Design the longest finger of a flapping wing, the one that carries the outer leading edge. Two per drone make 10 a year.

Distances run from the wrist pin, heights from the wing's middle plane. The root is glued into a printed slot that starts at 15 mm, ends at 33 mm, and has its floor at height 3 mm; its width will suit your part. The finger's upper edge must lie straight at height 10 mm, as a 1 mm strip is glued along it to form the edge of the wing. The strip ends at 341 mm, and the finger should reach nearly as far.

In the downstroke, take 1.9 N upward at 150 mm. The finger is flung to and fro at every beat, so mass near the tip is costly.

The load is upward, so the finger stands on edge: a blade 1.5 mm thick and 7 mm deep at the root. At the slot's mouth the moment is 1.9 x (150 - 33) = 222 N mm, and the stress 222 / 12.25 = 18 MPa. Laid flat, the same strip would see almost five times that, and bend about 22 times as much.

Phenolic laminate is strong enough and cheap to rout. It is softer than carbon board, so the tip will give more; that is to be tested.

The upper edge is straight for the strip. The lower edge runs level to 43 mm, past the slot, and then rises until only 2.5 mm of depth is left at 317 mm. This takes mass away where the finger moves fastest and the moment is least. It ends at 339 mm, 2 mm short of the strip. Being flat, the blade serves either wing when turned over.

CAD program (CadQuery, mm):

```python
"""Leading finger, drawn lying on its side: x runs from the wrist pin toward the tip, and y up from the wing's middle plane."""

import cadquery as cq

THIN = 1.5
STRIP = 1
SKIN = 11
FINGERS = {"leading": (341, 49), "middle": (282, 63.5), "inner": (197, 98.5)}  # length, angle from the forearm
FINGER_ROOT, FINGER_FLOOR, FINGER_END, SOCKET_END = 15, 3, 2.5, 33
TIP_CAP = (22, 8, 3.7)

name = "leading"
top = SKIN - STRIP

length = FINGERS[name][0] - 2

result = (
    cq.Workplane("XY")
    .polyline([
        (FINGER_ROOT, FINGER_FLOOR),
        (SOCKET_END + 10, FINGER_FLOOR),
        (length - TIP_CAP[0], top - FINGER_END),
        (length, top - FINGER_END),
        (length, top),
        (FINGER_ROOT, top),
    ])
    .close()
    .extrude(THIN / 2, both=True)
)
```
